- Lower deck of a six-rotor drone's hub. It carries arms and power board, and the undercarriage hangs from it.
- Datum: centre; x right as seen from the front, y rear; bearings anticlockwise from x.
- Six arm clamps at 108 mm radius, bearings 0°, 60° and so on. Each foot is 39.4 × 31.4 mm, with M3 screws from above at ±14 mm radially and ±11.5 mm across, and two 3.15 mm pegs at ±14 mm on its centre line.
- Upper deck 24 mm above, on six M3 spacers at 92 mm radius, bearings 30°, 90° and so on.
- Power board: M3 screws from above, 45 mm square.
- Dampers below, M3: (±90, ±75) and (±156, ±18).
- Grommets: 21 mm seat at (0, 48); 12 mm seats at 78 mm radius, bearings 30°, 210°, 330°. Cable saddle, M3, at (0, 74).
- Each arm lifts 20 N, 295 mm beyond its clamp's centre. 3.4 kg hangs below, at 3 g.
- 200 a year.

The decks resist each arm's moment as a pair: 20 N × 295 mm over 26 mm between their mid-planes is about 230 N, in the plane of the plate. The hanging load is only 3.4 × 9.81 × 3 / 8 = 12.5 N a damper. A flat 2 mm sheet suits both.

Phenolic laminate insulates under the power board and weighs about half as much as aluminium of that thickness. Routing cuts the outline and all openings from one sheet.

The outline is a hexagon stretched to 336 mm along x, which leaves about 10 mm of plate outside the outer damper holes. Six tapered windows inboard of the clamps, four in the wings and two rim slots save weight; the spokes between them run to the centre ring.

Screws from above need threads in a sheet too thin to tap, so 28 holes of 4.2 mm take pressed-in nuts. Peg, spacer, damper and saddle holes are 3.3 mm.

The model, in CadQuery:

```python
"""Lower plate."""

import math
import cadquery as cq


def sin(degrees):
    return math.sin(math.radians(degrees))


def cos(degrees):
    return math.cos(math.radians(degrees))


def polar(radius, bearing, centre=(0, 0)):
    return (centre[0] + radius * cos(bearing), centre[1] + radius * sin(bearing))


def corners(x, y):
    return [(x, y), (-x, y), (-x, -y), (x, -y)]


M3_CLEAR = 3.3
PRESS_NUT_HOLE = 4.2
PLATE_T = 2
FRAME_T, CHEEK_GAP = 6, 30
CHEEK_Y = (CHEEK_GAP + FRAME_T) / 2
CROSS_Y = 75
INNER_DAMPER_X, OUTER_DAMPER_X = 90, 156
DAMPERS = [(x, side * y) for x, y in ((INNER_DAMPER_X, CROSS_Y), (OUTER_DAMPER_X, CHEEK_Y)) for side in (1, -1)]
WING_TIP = (168, 27)
ARM_BEARINGS = range(0, 360, 60)
HUB_R, HUB_FLAT, HUB_HOLE = 130, 22, 42
RIM_SLOT_R, RIM_SLOT = 107, (72, 16)  # lightening slots between the arms
CLAMP_R = 108
CLAMP_HOLES = corners(14, 11.5)
FOOT_PEGS = [(side * CLAMP_HOLES[0][0], 0) for side in (1, -1)]
SADDLE_SCREWS, CLAMP_SCREWS, CLAMP_PEGS = ([polar(y, bearing + 90, polar(CLAMP_R + x, bearing)) for bearing in ARM_BEARINGS for x, y in places]
                                           for places in (CLAMP_HOLES[0::2], CLAMP_HOLES[1::2], FOOT_PEGS))
SPACER_R = 92
SPACERS = [polar(SPACER_R, bearing + 30) for bearing in ARM_BEARINGS]
BARE_BEARINGS = (90, 270)
BOARD_HOLES = corners(22.5, 22.5)  # 45 mm board pattern
LEAD_BEARINGS, LEAD_R, LEAD_HOLE_D = (30, 210, 330), 78, 12  # leads of both servos and the camera
LEAD_HOLES = [polar(LEAD_R, bearing) for bearing in LEAD_BEARINGS]
MAIN_R, MAIN_BEARING, MAIN_HOLE_D = 48, 90, 21  # battery lead
MAIN_AT = polar(MAIN_R, MAIN_BEARING)
TIE_MOUNT_AT = polar(74, MAIN_BEARING)


def rounded(points, radius):
    return cq.Workplane("XY").polyline(points).close().extrude(PLATE_T).edges("|Z").fillet(radius)


def both_sides(points):
    """An outline from its half at +y."""
    return [*points, *((x, -y) for x, y in reversed(points))]


LOWER_HOLES = {M3_CLEAR: [*SPACERS, *CLAMP_PEGS, *DAMPERS, *((-x, y) for x, y in DAMPERS), TIE_MOUNT_AT], PRESS_NUT_HOLE: SADDLE_SCREWS + CLAMP_SCREWS + BOARD_HOLES}


def hub_corners(*bearings):
    return [polar(HUB_FLAT, bearing + side, polar(HUB_R, bearing)) for bearing in bearings for side in (-90, 90)]


tip_x, tip_y = WING_TIP
plate = rounded(both_sides([(tip_x, tip_y), *hub_corners(60, 120), (-tip_x, tip_y)]), 10)

# lightening windows
window = rounded(both_sides([(82, 27), (40, 7)]), 5)
for bearing in ARM_BEARINGS:
    plate = plate.cut(window.rotate((0, 0, 0), (0, 0, 1), bearing))
for side in (1, -1):
    for end in (1, -1):
        plate = plate.cut(rounded([(side * x, end * y) for x, y in ((96, 26), (146, 26), (96, 68))], 5))

plate = (
    plate.faces(">Z").workplane(origin=(0, 0, 0))
    .hole(HUB_HOLE)
    .pushPoints([polar(RIM_SLOT_R, bearing) for bearing in BARE_BEARINGS])
    .slot2D(*RIM_SLOT)
    .cutThruAll()
    .pushPoints(LEAD_HOLES)
    .hole(LEAD_HOLE_D)
    .pushPoints([MAIN_AT])
    .hole(MAIN_HOLE_D)
)

for diameter, places in LOWER_HOLES.items():
    plate = plate.pushPoints(places).hole(diameter)

result = plate
```
